- Job: the bed of a small screw-driven stage. It carries the guide rail and joins the two end plates.
- Datum: centre of the underside, y along the travel.
- Rail: 9 wide, 6.5 high, 89 long, four M3 screws 20 apart; its foot lies at z 4.5. The block on it is 20 wide and its steel starts 2 above the rail's foot.
- The carriage, 30 wide, passes at z 14.5. The drive screw's axis is at z 21.
- End plates: inner faces at y ±45, two M2.5 screws each. The one at -y carries the motor and needs its height and direction from this part. The one at +y shares a 1.5 mm hole for a gauge pin with this part, half in each, along x in the seam at z 6.
- Loads: 20 N down on the rail; 75 N along y at z 21, entering through the motor's plate.
- It is screwed to a flat machine plate from above with M3, and must return to the same place after removal.
- Width up to 34. Dry indoor air. 1,000 a year.

The section is constant along the travel, so it is an extruded channel in 6063-T6, sawn and then milled where it locates something, and black anodised.

It is 30 wide and 13.5 high, which leaves 1 mm under the carriage. The 23 mm channel clears the block by 1.5 mm a side. A groove 9.2 wide and 1.5 deep is offset by 0.1, so the rail lies against one shoulder.

At the motor end a tongue, 5.5 high, projects 0.7 mm. Its top sets the plate's height and its end aims it. The walls above stop 0.2 mm short of the plate, so only the machined tongue bears. Each end has two M2.5 threads, 8.5 deep.

Four M3 holes on 16 x 40 are sunk 3.4 mm, so their heads stay under the moving block. Two 3 mm dowel holes, 80 apart on the rail's line, bring the stage back to its place; the rail covers them.

The model, in OpenSCAD:

```openscad
/* Base. */

$fn = 96;
eps = 0.01;

EDGE = 0.3;  // chamfer on edges and lead-ins
WIDTH = 30;  // base, plates and carriage
M25 = 2.5;
M3 = 3;
PITCH_M25 = 0.45;
CLEAR_M3 = 3.4;
TAP_ROOM = 2;  // pitches drilled beyond a blind thread
RAIL_W = 9;
RAIL_PITCH = 20;
RAIL_HOLES = 4;
BASE_L = 90;
BASE_H = 13.5;
CHANNEL_W = 23;
FLOOR = 6;
RAIL_SEAT = 4.5;
RAIL_SEAT_W = 9.2;  // the rail lies against the groove's -x shoulder
TONGUE_L = 0.7;
TONGUE_H = 5.5;  // the tongue's top sets the motor plate's height, and its end alone aims it
WALL_RELIEF = 0.2;  // open seam between the motor plate and the walls
PLATE_SCREW_X = 10.5;
PLATE_SCREW_Z = 3.3;
PLATE_THREAD = 8.5;
GAUGE_D = 1.5;
GAUGE_Z = 6;  // hole for a gauge pin, along x in the seam with the end plate at +y
FOOT_HOLES = [16, 40];  // bolted down from above: ISO 4762 M3 heads lie under the floor
FOOT_BORE = 6;
FOOT_SINK = 3.4;
DOWEL_D = 3;  // H7, parallel to the rail and covered by it
DOWEL_SPAN = 80;

near = -BASE_L / 2 - TONGUE_L;
far = BASE_L / 2;

// How deep the tap drill goes for a thread of that depth.
function drilled(pitch, depth) = depth + TAP_ROOM * pitch;

// Goes down from the origin.
module tapped_hole(d, pitch, depth) {
    translate([0, 0, -depth])
        cylinder(d = d, h = depth + eps);
    translate([0, 0, -drilled(pitch, depth)])
        cylinder(d = d - pitch, h = drilled(pitch, depth) + eps);
}

// The base's section, as (x, z).
module channel() {
    half = [
        [WIDTH / 2 - EDGE, 0],
        [WIDTH / 2, EDGE],
        [WIDTH / 2, BASE_H - EDGE],
        [WIDTH / 2 - EDGE, BASE_H],
        [CHANNEL_W / 2 + EDGE, BASE_H],
        [CHANNEL_W / 2, BASE_H - EDGE],
        [CHANNEL_W / 2, FLOOR + EDGE],
        [CHANNEL_W / 2 - EDGE, FLOOR]
    ];
    polygon(concat(half, [for (i = [len(half) - 1 : -1 : 0]) [-half[i][0], half[i][1]]]));
}

module foot_hole() {
    translate([0, 0, -eps])
        cylinder(d = CLEAR_M3, h = FLOOR);
    translate([0, 0, FLOOR - FOOT_SINK])
        cylinder(d = FOOT_BORE, h = FOOT_SINK + eps);
}

// Countersunk at 90 degrees from below.
module dowel_hole() {
    sink_r = DOWEL_D / 2 + EDGE + eps;
    translate([0, 0, -eps]) {
        cylinder(d = DOWEL_D, h = BASE_H);
        cylinder(r1 = sink_r, r2 = 0, h = sink_r);
    }
}

difference() {
    translate([0, far, 0])
        rotate([90, 0, 0])
            linear_extrude(far - near)
                channel();

    // tongue
    translate([-WIDTH / 2 - eps, near - TONGUE_L - WALL_RELIEF, TONGUE_H])
        cube([WIDTH + 2 * eps, 2 * (TONGUE_L + WALL_RELIEF), BASE_H]);

    // rail seat
    translate([-RAIL_W / 2, -BASE_L, RAIL_SEAT])
        cube([RAIL_SEAT_W, 2 * BASE_L, BASE_H]);

    for (k = [0 : RAIL_HOLES - 1])
        translate([0, (k - (RAIL_HOLES - 1) / 2) * RAIL_PITCH, -eps])
            cylinder(d = M3, h = BASE_H);

    for (i = [-1, 1], j = [-1, 1])
        translate([i * FOOT_HOLES[0] / 2, j * FOOT_HOLES[1] / 2, 0])
            foot_hole();

    for (side = [-1, 1])
        translate([0, side * DOWEL_SPAN / 2, 0])
            dowel_hole();

    // plate screws, into both ends
    for (side = [-1, 1]) {
        translate([side * PLATE_SCREW_X, near, PLATE_SCREW_Z])
            rotate([90, 0, 0])
                tapped_hole(M25, PITCH_M25, PLATE_THREAD);
        translate([side * PLATE_SCREW_X, far, PLATE_SCREW_Z])
            rotate([-90, 0, 0])
                tapped_hole(M25, PITCH_M25, PLATE_THREAD);
    }

    // gauge pin
    translate([0, far, GAUGE_Z])
        rotate([0, 90, 0])
            cylinder(d = GAUGE_D, h = WIDTH + 2 * eps, center = true);
}
```
